- A robot's link arm is screwed to its shoulder reducer through a round opening. This part shuts the opening once the screws are tight, and comes off to reach them and a grease drain.
- The opening is 150 mm across.
- Its machined seat is flat out to 180 mm and has six M4 threads, 13 mm deep, evenly spaced on a 164 mm circle.
- A hand may press on the middle with 200 N, over a palm about 40 mm wide.
- Surroundings: oil mist and metal dust. The joint is sealed with silicone.
- The cover swings with the arm and carries nothing.
- Needed: 150 a year.

A flat disc is enough: nothing hangs on it and the seat is already machined. It is laser-cut from 3.04 mm 5052 sheet, tumbled and powder coated. A pressed or cast lid would need a tool for only 150 a year.

At 178 mm across, the disc ends 1 mm inside the edge of its seat and overlaps the opening by 14 mm all round. That gives the silicone a broad band, with the six 4.5 mm screw holes in the middle of it. Since the holes are evenly spaced, the disc fits in any of six positions.

200 N on a 40 mm palm, with the rim taken as free to tilt, stresses the sheet with about 28 MPa. The alloy yields at several times that.

The model, in build123d:

```python
"""Shoulder cover."""

import math
from build123d import *

SHEET = 3.04
CLEAR = {3: 3.4, 4: 4.5, 5: 5.5, 6: 6.6, 8: 9, 10: 11, 12: 13.5, 16: 18}
CENTRE = [(0, 0)]


def polar(r, degrees):
    return r * math.cos(math.radians(degrees)), r * math.sin(math.radians(degrees))


def ring(r, count, start=0):
    return [polar(r, start + 360 * k / count) for k in range(count)]


J2_HATCH = (150, 178, ring(82, 6))


def spun(points):
    """A solid of revolution about z from (r, z) points."""
    return Solid.revolve(Face(Wire.make_polygon([(r, 0, z) for r, z in points])), 360, Axis.Z)


def rod(d, z0, z1, d1=None):
    return spun([(0, z0), (d / 2, z0), ((d1 or d) / 2, z1), (0, z1)])


def put(plane, solid, spots=CENTRE, mode=Mode.ADD):
    add([solid.moved(plane.location * Pos(x, y)) for x, y in spots], mode=mode)


def take(plane, solid, spots=CENTRE):
    put(plane, solid, spots, Mode.SUBTRACT)


def cut_holes(spots, d):
    take(Plane.XY, rod(d, -1, 10), spots)


with BuildPart() as cover:
    put(Plane.XY, rod(J2_HATCH[1], 0, SHEET))
    cut_holes(J2_HATCH[2], CLEAR[4])

result = cover.part
```
